Inside a vacuum bowl, this piece carries the spindle of a small 1,400 rpm rotor over a well 80 mm in bore. Heights are from the raised seat round the well, 132 mm across, which has an O-ring of 91 mm mean diameter and three M4 threads on a 114 mm circle. Two 608 bearings (8 × 22 × 7 mm) with a 7 mm spacer between them must end at height 7; a 34 mm flange on the spindle turns above them with its underside at height 10, and a magnet disc turns below height −18.5. The magnets pull the spindle down with 50 N and the rotor weighs 4.4 N. The well must be pumped out through the bowl, yet spilt liquid a few millimetres deep must stay out of it. Solvent vapour is present, and 1,500 are needed a year.

The bearings need one true bore, centred on the well. A turned aluminium piece gives both: the 22 mm bore, its circlip groove and the 79.9 mm spigot all open downward, so one clamping can cut them.

The bush is 34 mm across and runs from height −17 to 9. A 2 mm lip at its top stops the upper bearing at height 7. The circlip below the stack carries the 50 N pull and the rotor's weight.

The 5 mm plate, 128 mm across, covers the O-ring and takes three screws in 4.5 mm holes. Liquid on the bowl's floor therefore meets a sealed joint.

Three 2.5 mm holes run down through the bush wall, 14 mm from the axis, to pump the well. They open at height 9, in the 1 mm gap under the spindle's flange, so the flange roofs them and shallow spills cannot reach them.

The model, in OpenSCAD:

```openscad
// Bearing plate.

$fn = 192;
eps = 0.01;

M4_CLEAR = 4.5;
WELL_D = 80;
WELL_PCD = 114;
BEARING_D = 22;
BEARING_W = 7;

CARRIER_D = 128;
CARRIER_T = 5;
SPIGOT_D = WELL_D - 0.1;
SPIGOT_H = 3;

BUSH_D = 34;
BUSH_LOW = -17;
BUSH_TOP = 9;
LIP_D = 19;
LIP_T = 2;
BLEED_D = 2.5;
BLEED_AT = 14;

SPACER_L = 7;
STACK = 2 * BEARING_W + SPACER_L;
STACK_LOW = BUSH_TOP - LIP_T - STACK;
BORE_GROOVE = [23, 1.1];  // diameter, width
BORE_CHAMFER = 0.5;

module rod(d, z0, z1) {
    translate([0, 0, z0])
        cylinder(d = d, h = z1 - z0);
}

module on_circle(d, count, start = 0) {
    for (k = [0 : count - 1])
        rotate([0, 0, start + k * 360 / count])
            translate([d / 2, 0, 0])
                children();
}

module bore_chamfer() {
    translate([0, 0, BUSH_LOW - eps])
        cylinder(
            r1 = BEARING_D / 2 + BORE_CHAMFER + eps,
            r2 = BEARING_D / 2 - eps,
            h = BORE_CHAMFER + 2 * eps
        );
}

module plate() {
    difference() {
        union() {
            rod(CARRIER_D, 0, CARRIER_T);
            rod(SPIGOT_D, -SPIGOT_H, eps);
            rod(BUSH_D, BUSH_LOW, BUSH_TOP);
        }

        rod(LIP_D, BUSH_LOW - eps, BUSH_TOP + eps);
        rod(BEARING_D, BUSH_LOW - eps, BUSH_TOP - LIP_T);
        bore_chamfer();
        rod(BORE_GROOVE[0], STACK_LOW - BORE_GROOVE[1], STACK_LOW);

        // carrier screws
        on_circle(WELL_PCD, 3, 30)
            rod(M4_CLEAR, -eps, CARRIER_T + eps);

        // the well is pumped through these, which open under the spindle's flange, out of reach of spills
        on_circle(2 * BLEED_AT, 3)
            rod(BLEED_D, BUSH_LOW - eps, BUSH_TOP + eps);
    }
}

plate();
```
